Background: the top of a restaurant robot's base is covered by a middle deck and a shell on each side. Design the left shell. Datum: the robot's middle at the floor, x to the right, y to the rear.

- A leg's core rises through it, leaning 8° to the rear. At the shell's top edge, 280 mm up, the core fills x -217 to -233 and y -132 to -75. The leg's cover, x -215 to -250 and y -152 to 5 there, does not pass through: it stands flush above that edge, with a gap of 0.6 mm.
- It meets the deck along an arc through (-133, -260), (-98, 0) and (-133, 260), with a gap of 0.6 mm.
- Its outer edge meets the skirts, about 170 mm up in front, 260 beside the leg and 190 behind.
- It is fixed to a plate, top at 184 mm, with M4 threads at (-138, -105), (-172, 30) and (-150, 150).
- Soup running through the deck gap must not reach the boards under the deck. A drip bead on the deck's underside, 3 to 5 mm in from the seam, hangs 4 mm down and needs room. The plate ends at y -150 and 180.
- The front skirt's thin upper edge needs backing against a push.
- It is lowered from above along the bare core, before the leg's cover is fitted. 2,000 a year.

A doubly curved visible shell at this volume calls for an injection mould. I use ABS with a 3 mm wall and let the mould open upward, the way the screw wells and the leg's opening point.

The three fixings are deep wells that stand on the plate, each 9 mm wide at the bottom with a 3 mm floor under the screw head. The shell is thus carried by its own columns. The wells widen upward with the draft and can be plugged against spills.

Under the deck seam runs a moulded gutter, about 6 mm wide inside, with an inner lip 5.5 mm high. It follows the arched skin and so falls to both ends, at y -176 and 188. Both lie beyond the plate, so soup drips past it. The gutter's floor lies 8 mm below the deck's underside, so the 4 mm bead hangs 4 mm clear of it. The bead ends 1.5 mm lower than the lip's top, so soup that creeps along the underside drops into the gutter.

Two round lugs, 3.5 mm across at the tip, hang 0.4 mm inside the front skirt's edge and stop it from being pushed in.

CAD program (CadQuery, mm):

```python
"""Left shoulder."""

import math
import cadquery as cq
from cadquery import Edge, Face, Shell, Solid, Vector, Vertex, Wire

WALL = 3  # base shells and trays
SEAM = 0.6  # gap between neighbouring shells
DRAFT = math.tan(math.radians(1))
CLEAR = {2.5: 2.9, 3: 3.4, 3.5: 3.9, 4: 4.5, 5: 5.5, 6: 6.6, 8: 9}  # clearance holes, ISO 273 medium
WELL, WELL_WALL, WELL_FLOOR = 9, 2, 3  # sunk seat of a shell screw
WIDTH = 531
FULLNESS = 3.2  # the plan is a superellipse
SKIRT_ROWS = [(10, 249, 259), (35, 250, 254.5), (60, 252, 248.5), (90, 256, 247), (130, 262, 247.5), (170, WIDTH / 2, 248), (220, 262, 247), (275, 252, 244)]  # z, half width, half depth
SLOT_Z = 138
LUG_D, LUG_L, LUG_PLAY = 3.5, 6, 0.4  # lugs under deck and shoulders back the front skirt's upper edge
SHOULDER_Z = 280
DECK_FRONT = [
    ((0, 149), (0, -238, 160), (0, -185, 194)),
    ((7, 149.5), (29, -238, 160), (27, -185, 193)),
    ((15, 153), (62, -236, 163), (58, -184, 190)),
    ((24, 166), (105, -231, 176), (97, -183, 196)),
    ((33, 177), (146, -222, 188), (134, -182, 204)),
    ((41, 190), (180, -207, 203), (165, -179, 215)),
    ((48.5, 208), (206, -187, 223), (190, -171, 232)),
    ((56, 229), (224, -162, 250), (206, -160, 254)),
    ((62.5, 246), (233, -141, SHOULDER_Z), (213, -151, SHOULDER_Z)),
]
DECK_REAR = [
    ((180, 186), (0, 237, 200), (0, 205, 215)),
    ((173, 186), (29, 237, 200), (27, 205, 215)),
    ((165, 187), (62, 236, 201), (58, 203, 216)),
    ((155, 189), (108, 231, 203), (100, 199, 218)),
    ((144, 194), (158, 217, 208), (143, 187, 222)),
    ((132, 205), (205, 184, 219), (178, 162, 230)),
    ((120, 221), (231, 131, 235), (199, 118, 243)),
    ((108, 239), (237, 60, 255), (208, 60, 258)),
    ((96, 253), (233, -4, SHOULDER_Z), (213, 6, SHOULDER_Z)),
]
DECK_SIDE = [(71, 257), (79, 260), (87, 258)]  # lower edge under the upright
DECK_CROWN = [42, 42, 43, 40, 36, 30, 22, 12, 0]  # rise of the deck between its front and rear creases
DECK_SEAM = [(133, -260), (98, 0), (133, 260)]  # x, y: between deck and shoulder
GUTTER = [(0.5, 1.5), (-1.3, -8), (-7, -8), (-7.3, -2.5), (-9, -2.5), (-8.7, -10), (0.7, -10), (2.3, 1.5)]  # on each shoulder, under that seam: outward from it, up from the skin's underside
GUTTER_Y = range(-176, 189, 26)  # it falls to both ends and drains over the castors, past the upper plate
SHOULDER_SCREWS = [(138, -105), (172, 30), (150, 150)]
BULGE_X = 250
UPPER_Z, UPPER_T = 180, 4  # upper plate
UPPER_TOP = UPPER_Z + UPPER_T


def both_sides(half):
    """A row of points from the middle outward, with its mirror image before it."""
    half = [Vector(p) for p in half]
    return [Vector(-p.x, p.y, p.z) for p in half[:0:-1]] + half


def curve(points):
    return Edge.makeSpline(points, parameters=list(range(len(points))))


def ring_through(half, steps=None):
    """A closed smooth outline through points that run from the middle plane round the right side and back to it."""
    right = Edge.makeSpline(half, tangents=[Vector(1, 0, 0), Vector(-1, 0, 0)], parameters=steps)
    return Wire.assembleEdges([right, right.mirror("YZ")])


def on_plan(bearing, a, b, z=0):
    s, c = math.sin(math.radians(bearing)), -math.cos(math.radians(bearing))
    r = (abs(s / a) ** FULLNESS + abs(c / b) ** FULLNESS) ** (-1 / FULLNESS)
    return Vector(r * s, r * c, z)


def plan(a, b, z=0):
    """The base's rounded outline, a and b to each side."""
    return ring_through([on_plan(10 * k, a, b, z) for k in range(19)], list(range(19)))


def on_skirt(bearing, z):
    low, high = next(pair for pair in zip(SKIRT_ROWS, SKIRT_ROWS[1:]) if z <= pair[1][0])
    f = (z - low[0]) / (high[0] - low[0])
    return on_plan(bearing, *(p + (q - p) * f for p, q in zip(low[1:], high[1:])), z)


def peg(at, way, d, length, draft=DRAFT):
    """A round boss or core pin that is d across at its tip and grows along way."""
    return Solid.makeCone(d / 2, d / 2 + draft * length, length, Vector(at), Vector(way))


def wells(seats, way, length, screw=4):
    """Sunk screw seats that stand on the frame: their bosses, and the bores in them."""
    way = Vector(way)
    bosses = [peg(at, way, WELL + 2 * WELL_WALL, length) for at in seats]
    bores = [peg(Vector(at) + way * WELL_FLOOR, way, WELL, length).fuse(peg(Vector(at) - way, way, CLEAR[screw], WELL_FLOOR + 2)) for at in seats]
    return bosses, bores


def skirt_body(wall=0):
    rows = [(z + (k == len(SKIRT_ROWS) - 1) * wall / 3 - (k == 0) * wall / 3, a, b) for k, (z, a, b) in enumerate(SKIRT_ROWS)]
    return Solid.makeLoft([plan(a - 0.92 * wall, b - 0.92 * wall, z) for z, a, b in rows])


def deck_edge(grow=1.0, z=None, rows=None):
    """The saddle line on which deck and skirts meet: front, right, rear and left curve."""
    if rows is None:
        front, rear = (both_sides([on_skirt(*r[0]) for r in table]) for table in (DECK_FRONT, DECK_REAR))
        rows = front, [on_skirt(*r) for r in DECK_SIDE], rear
    front, side, rear = ([Vector(p.x * grow, p.y * grow, p.z if z is None else z) for p in row] for row in rows)
    side = [front[-1], *side, rear[-1]]
    return [curve(front), curve(side), curve(rear), curve([Vector(-p.x, p.y, p.z) for p in side])]


def bands(*rings):
    return [Face.makeRuledSurface(a, b) for low, high in zip(rings, rings[1:]) for a, b in zip(low, high)]


def sewn(faces):
    return Solid.makeSolid(Shell.makeShell(faces)).fix()


def sunk(rows, wall):
    """A net of points moved inward by wall, mitred at its creases."""
    out = []
    for i, row in enumerate(rows):
        out.append([])
        for j, p in enumerate(row):
            along = (row[min(j + 1, len(row) - 1)] - row[max(j - 1, 0)]).normalized()
            normals = [along.cross(rows[k + 1][j] - rows[k][j]).normalized() for k in (i - 1, i) if 0 <= k < len(rows) - 1]
            q = p - (normals[0] + normals[-1]) * (wall / (1 + normals[0].dot(normals[-1])))
            out[-1].append(q + along * ((SHOULDER_Z + 1 - q.z) / along.z) if p.z > SHOULDER_Z - 0.01 else q)
    return out


def deck_body(wall):
    """Deck and shoulders as one solid; with wall, the room under them, open under each upright."""
    (low_f, out_f, in_f), (low_r, out_r, in_r) = ([both_sides([on_skirt(*r[0]) for r in t]), both_sides([r[1] for r in t]), both_sides([r[2] for r in t])] for t in (DECK_FRONT, DECK_REAR))
    crown = DECK_CROWN[:0:-1] + DECK_CROWN
    dish = [[a + (b - a) * (k / 8) + Vector(0, 0, c * (1 - abs(k / 4 - 1) ** 2.6)) for a, b, c in zip(in_f, in_r, crown)] for k in range(9)]
    rows = [low_f, out_f, *dish, out_r, low_r]
    arc = Edge.makeThreePointArc(out_f[-1], Vector(BULGE_X, (out_f[-1].y + out_r[-1].y) / 2, SHOULDER_Z), out_r[-1])
    top = [arc.positionAt(f) + Vector(-1.1 * wall, 0, 1 if wall else 0) for f in (0.25, 0.5, 0.75)]
    side = [on_skirt(*r) - Vector(wall, 0, wall / 3) for r in DECK_SIDE]
    rows = sunk(rows, wall) if wall else rows
    edge, crease = (rows[0], side, rows[-1]), deck_edge(rows=(rows[1], top, rows[-2]))
    rings = [crease, deck_edge(rows=edge), *([deck_edge(z=SLOT_Z - 30, rows=edge)] if wall else [deck_edge(0.95), deck_edge(0.9, z=SLOT_Z - 20)])]
    skin = Solid.makeLoft([Wire.assembleEdges([curve(r)]) for r in rows[2:-2]]).Faces()[0]
    faces = [skin, *bands([curve(rows[2]), curve(rows[-3])], crease[::2]), *bands(*rings)]
    level = [e for f in faces for e in f.Edges() if min(e.positionAt(t).z for t in (0, 0.5, 1)) > SHOULDER_Z - 0.01]
    lids = [Face.makeFromWires(w) for w in Wire.combine(level, 1e-3)]
    return sewn([*faces, *lids, Face.makeFromWires(Wire.assembleEdges(rings[-1]))])


def deck_flank(gap):
    """All that lies outside the seam between the deck and the right shoulder."""
    start, middle, end = ((x + gap, y) for x, y in DECK_SEAM)
    return (
        cq.Workplane("XY")
        .moveTo(*start)
        .threePointArc(middle, end)
        .lineTo(WIDTH, end[1])
        .lineTo(WIDTH, start[1])
        .close()
        .extrude(2 * SHOULDER_Z)
    )


def last_point(body, start, way):
    """Where a ray finally leaves a body."""
    ray = Edge.makeLine(start, start + way * WIDTH)
    return max((v.Center() for v in ray.intersect(body).Vertices()), key=lambda p: p.dot(way))


def along_seam(section, room):
    """A strip of this section that follows the seam between the deck and the right shoulder."""
    seam, rings = Edge.makeThreePointArc(*(Vector(x, y, 0) for x, y in DECK_SEAM)), []
    for y in GUTTER_Y:
        x = seam.arcCenter().x - math.sqrt(seam.radius() ** 2 - y ** 2)
        z = last_point(room, Vector(x, y, 0), Vector(0, 0, 1)).z
        rings.append(Wire.makePolygon([Vector(x + out, y + 3 * DRAFT * up * y / GUTTER_Y[-1], z + up) for out, up in section], close=True))
    return Solid.makeLoft(rings)


def skirt_lugs(rows):
    """Lugs that hang just inside the front skirt, at these rows of the deck's front edge."""
    skirt, lugs = skirt_body(WALL), []
    for (bearing, z), *_ in rows:
        point = last_point(skirt, Vector(0, 0, z), on_plan(bearing, 1, 1))
        spot = Vertex.makeVertex(*point.toTuple())
        normal = min(skirt.Faces(), key=lambda f: f.distance(spot)).normalAt(point)
        lugs.append(peg(point - normal * (LUG_D / 2 + LUG_PLAY) - Vector(0, 0, LUG_L), (0, 0, 1), LUG_D, 6 * LUG_L))
    return lugs


def make_right_shoulder():
    bosses, bores = wells([(x, y, UPPER_TOP) for x, y in SHOULDER_SCREWS], (0, 0, 1), 90)
    room = deck_body(WALL)
    shoulder = (
        cq.Workplane(obj=deck_body(0))
        .intersect(deck_flank(SEAM / 2))
        .cut(cq.Workplane(obj=room.cut(*bosses, *skirt_lugs(DECK_FRONT[5:8:2]))))
        .union(cq.Workplane(obj=along_seam(GUTTER, room)))
    )
    for bore in bores:
        shoulder = shoulder.cut(cq.Workplane(obj=bore))
    return shoulder


result = make_right_shoulder().mirror("YZ")
```
